The feed lever of a boring machine has six joints where a flat steel bar swings by up to 33 degrees. Each needs a bearing, which makes 2,400 a year. The bar is 5 mm thick with a 10 mm eye. An M6 screw runs through the joint into a flat steel face, which is the datum, and a washer 12 mm across lies under the screw's head. The bar's near side should stand 2 mm off the face. The parts that carry the joints are folded sheet, so the bar needs 0.4 mm of side float each way. The screw must be fully tight while the bar still swings freely. The worst load is 700 N across the joint, at slow hand speed, in wood dust.

A tight screw and a free bar call for a sleeve that is longer than the bar is thick. The screw clamps the sleeve, and the bar turns on it.

The sleeve is 9.9 mm outside, leaving 0.1 mm in the eye, with a 6.2 mm bore for the screw. A rim 14 mm across and 1.6 mm thick holds the bar away from the steel face. Total length is 7.4 mm: the rim, the 5 mm bar and twice 0.4 mm of float. With the float shared equally, the bar stands 2 mm off the face.

At 700 N the pressure is 700 / (9.9 × 5) = 14 MPa, modest for brass at hand speed. C360 brass turns quickly, which counts at 2,400 a year, and the whole shape comes off the lathe. The bushes are tumbled and nickel plated 5 µm thick.

CAD program (CadQuery, mm):

```python
"""Pivot bush."""

import cadquery as cq

FLAT = 5
BUSH_D = 9.9
BUSH_BORE = 6.2
BUSH_RIM_D = 14
BUSH_RIM = 1.6
EYE_FLOAT = 0.4  # at each side of an eye; it takes up the width of the folded channels
BUSH_L = BUSH_RIM + FLAT + 2 * EYE_FLOAT

result = (
    cq.Workplane("XY")
    .circle(BUSH_RIM_D / 2)
    .extrude(BUSH_RIM)
    .faces(">Z")
    .workplane()
    .circle(BUSH_D / 2)
    .extrude(BUSH_L - BUSH_RIM)
    .faces(">Z")
    .workplane()
    .hole(BUSH_BORE)
)
```
